A trailing arm carries one hub-motor wheel of an indoor carrier. Left and right wheels each need one. Sizes are from the pivot axis, which lies 40 mm above the ground; "behind" is toward the wheel.

- Pivot: a 16 mm shaft in two flanged bushes, 20 mm outside and 12 mm long, with flanges 24 x 2 mm. Between shaft shoulder and retaining shim there are 32 mm, flanges included.
- Wheel axle: parallel to the pivot, 90 mm behind and 42.5 mm above. It is 16 mm round with flats 14 mm apart, top and bottom. A cap clamps it from above with two M6 screws, 14 mm ahead and behind, which reach 15 mm into the arm.
- Coil spring: 22 mm outside, 200 N down, 42 mm behind, lower end 12 mm up.
- A buffer 95 mm behind, its top 8 mm up, stops the arm's underside 4.5 degrees down.
- Tyre load 130 N, at worst 420 N, 58 mm outboard of the arm's middle. Motor torque 10 N m peak.
- A brake housing starts 15.5 mm outboard of the arm's middle.
- 400 a year.

Axle and pivot must be parallel, so both seats are machined in one solid piece. 6061-T6 mills well and anodises against floor moisture; 400 a year doesn't call for a casting tool.

The shaft leaves 32 mm, less two 2 mm flanges, so the arm is 28 mm wide. That keeps 1.5 mm to the brake. It is symmetrical about its middle plane, so one form serves both wheels.

The jaw is 16.05 mm wide and 7 mm deep. It takes half the axle's height and locates it sideways, while the flats carry the motor's torque. Below it are 19.5 mm of metal. The M6 threads are 17 mm deep.

A pocket 22.6 mm wide and 3 mm deep keeps the spring in place. Behind it the arm narrows to about 19 mm. The worst tyre load twists it there with 420 N x 58 mm = 24 N m, about 11 MPa in shear.

The underside below the axle is flat, 16 mm above the pivot, where it meets the buffer after 4.5 degrees.

The part in CadQuery (millimetres):

```python
"""Suspension arm. Pivot along x through the origin; one piece serves both sides."""

import math
import cadquery as cq

SIDES = (1, -1)
WHEEL_D = 165
AXLE_Z = WHEEL_D / 2
AXLE_FLATS = 14
ARM_W = 28
ARM_HUB_R = 15
PIVOT_Y = -90
PIVOT_Z = 40
ARM_RISE = AXLE_Z - PIVOT_Z
JAW_L = 42
JAW_W = 16.05
JAW_UNDER = 16
CAP_SCREW = 14
ARM_NECK, ARM_KNEE, ARM_HEEL = 61, (66, -4), 84
SPRING_D = 22
SPRING_ARM, SPRING_POCKET, SPRING_PLAY = 42, 3, 0.6
BUSH_D = 20


def turned(profile):
    """The half section (r, z) of a round piece."""
    return cq.Workplane("XZ").polyline(profile).close()


def arm_outline():
    """Side view of the arm about its pivot: the spring stands on its back, and the axle's jaw trails behind."""
    jaw_from, jaw_to, r = -PIVOT_Y - JAW_L / 2, -PIVOT_Y + JAW_L / 2, ARM_HUB_R
    points = [(-r, -r), (r, -r), ARM_KNEE, (ARM_HEEL, JAW_UNDER), (jaw_to, JAW_UNDER), (jaw_to, ARM_RISE), (jaw_from, ARM_RISE), (ARM_NECK, r), (-r, r), (-r, -r)]
    return (
        cq.Sketch()
        .polygon(points)
        .vertices()
        .filter(lambda v: v.Center().x < jaw_to - 1 and v.Center().y < ARM_RISE - 1)
        .fillet(10)
        .reset()
    )


M6_THREAD = 17
M6_DRILL = 21


def blind_thread(d, pitch, thread, drilled):
    """The half section of a tapped hole that runs down from z = 0 and ends in the drill's point."""
    core = (d - pitch) / 2
    return turned([(0, 0), (d / 2, 0), (d / 2, -thread), (core, -thread), (core, -drilled), (0, -drilled - core / math.tan(math.radians(70)))])


def tapped_hole(d, pitch, thread, drilled):
    return blind_thread(d, pitch, thread, drilled).revolve(360, (0, 0, 0), (0, 1, 0))


ARM_HOLES = [(0, e * CAP_SCREW - PIVOT_Y, ARM_RISE) for e in SIDES]

arm = cq.Workplane("YZ").placeSketch(arm_outline()).extrude(ARM_W / 2, both=True)

mouth = BUSH_D / 2
bore = (
    cq.Workplane("XY")
    .polyline([(-ARM_W / 2, 0), (ARM_W / 2, 0), (ARM_W / 2, mouth + 0.5), (ARM_W / 2 - 0.5, mouth), (0.5 - ARM_W / 2, mouth), (-ARM_W / 2, mouth + 0.5)])
    .close()
    .revolve(360, (0, 0, 0), (1, 0, 0))
)
arm = arm.cut(bore)

# the jaw takes the axle's flats
arm = arm.cut(cq.Workplane("XY").box(ARM_W, JAW_W, AXLE_FLATS).translate((0, -PIVOT_Y, ARM_RISE)))

spring_seat = (
    cq.Workplane("XY", origin=(0, SPRING_ARM, ARM_HUB_R))
    .circle((SPRING_D + SPRING_PLAY) / 2)
    .extrude(-SPRING_POCKET)
)
arm = arm.cut(spring_seat)

for place in ARM_HOLES:
    arm = arm.cut(tapped_hole(6, 1, M6_THREAD, M6_DRILL).translate(place))

result = arm
```
